- One per craft, 300 a year: the upper plate of a small camera-guided racing quadcopter, flown outdoors and often crashed.
- The pilot straps a battery and action camera to it, 280 g, pressing with 17 N at full thrust. The strap is up to 25 mm wide.
- Datum: centre of the underside, nose towards −y, mm. The body below is 42 wide.
- It sits on eight 5 mm posts, tapped M3, at x ±17, y ±30.5 and ±72.
- A 14 mm camera lens on the centre line looks up by as much as 50°. Its rim then reaches 0.5 above the underside at y −69.
- An antenna socket, thread 6.35, comes up at (−8.7, 55); its 8 mm hexagon bears on the underside.
- Two 3.5 mm battery leads rise near (8, 57).
- Two thin antennas rise at x ±17, y −48.5; each needs a 2.5 mm cable tie round the plate's edge at y −39.

Strapped weight is the main load, and it is light, so 2 mm sheet is enough. The longest span between post rows is 61 mm. Beside the middle windows and strap slots 12 mm of metal remains, with a modulus of 8 mm³: 17 × 61 / 4 / 8 = 32 MPa. I use 7075-T6, which yields at about 500 MPa, because the rest of that margin is for crashes.

The plate is milled in one setting and anodised. Four windows 24 mm wide and a smaller one for the battery leads take out about 11 g. Six slots 3 mm wide follow the edges: the middle pair, 30.5 mm long, takes the strap, and the front pair the antennas and their ties. Each leaves a 2.5 mm strip outside it for a tie to close round.

At the front a notch 24.4 mm wide runs back to y −59.5 and clears the lens. The ears left on either side reach the front posts. The socket's hole is 6.5 mm.

CAD program (build123d, mm):

```python
"""Top plate."""

from build123d import *

SIDES = (-1, 1)
M3_CLEAR = 3.2
TOP_T = 2
BODY_W = 42
WINDOW_R = 3
POST_X, POST_ROWS = 17, (-72, -30.5, 30.5, 72)
POSTS = [(side * POST_X, y) for y in POST_ROWS for side in SIDES]
EAR_Y, EAR_R, TAIL_Y, TAIL_BOW, TAIL_R = -77.5, 4.4, 77, 2.5, 4
NOTCH_Y, NOTCH_R = -59.5, 5  # cut back over the lens
WINDOW_W = 24
WINDOWS = [(-52.5, -36), (-26, -8.5), (-4, 14), (23, 43)]  # from y to y
LEAD_WINDOW_X, LEAD_WINDOW_Y = (-2, WINDOW_W / 2), (48, 68)
SLOT_W, SLOTS = 3, [(-52.5, -36), (-21.5, 9), (38, 63)]  # for ties and the battery strap
SPARE_HOLE_Y = 19
SMA_X = -8.7
SMA_Y = 55
SMA_HOLE = 6.5
STACK_PITCH = 30.5


def nearest(sketch, x, y):
    return sketch.vertices().sort_by_distance((x, y, 0))[0]


def top_plate_outline():
    half = BODY_W / 2
    inner = half - 2 * EAR_R
    with BuildSketch() as plate:
        with BuildLine():
            Polyline((-half, TAIL_Y), (-half, EAR_Y + EAR_R))
            ThreePointArc((-half, EAR_Y + EAR_R), (EAR_R - half, EAR_Y), (-inner, EAR_Y + EAR_R))
            FilletPolyline((-inner, EAR_Y + EAR_R), (-inner, NOTCH_Y), (inner, NOTCH_Y), (inner, EAR_Y + EAR_R), radius=NOTCH_R)
            ThreePointArc((inner, EAR_Y + EAR_R), (half - EAR_R, EAR_Y), (half, EAR_Y + EAR_R))
            Polyline((half, EAR_Y + EAR_R), (half, TAIL_Y))
            ThreePointArc((half, TAIL_Y), (0, TAIL_Y + TAIL_BOW), (-half, TAIL_Y))
        make_face()
        fillet([nearest(plate, side * half, TAIL_Y) for side in SIDES], TAIL_R)
        for (x0, x1), (y0, y1) in [((-WINDOW_W / 2, WINDOW_W / 2), rows) for rows in WINDOWS] + [(LEAD_WINDOW_X, LEAD_WINDOW_Y)]:
            with Locations(((x0 + x1) / 2, (y0 + y1) / 2)):
                RectangleRounded(x1 - x0, y1 - y0, WINDOW_R, mode=Mode.SUBTRACT)
        for y0, y1 in SLOTS:
            with Locations(*[(side * POST_X, (y0 + y1) / 2) for side in SIDES]):
                SlotOverall(y1 - y0, SLOT_W, rotation=90, mode=Mode.SUBTRACT)
    return plate.sketch


SPARE_HOLES = [(side * STACK_PITCH / 2, SPARE_HOLE_Y) for side in SIDES]

outline = top_plate_outline()
with BuildPart() as plate:
    extrude(outline, amount=TOP_T, dir=(0, 0, 1))
    with Locations(*POSTS, *SPARE_HOLES):
        Hole(M3_CLEAR / 2)
    with Locations((SMA_X, SMA_Y)):
        Hole(SMA_HOLE / 2)

result = plate.part
```
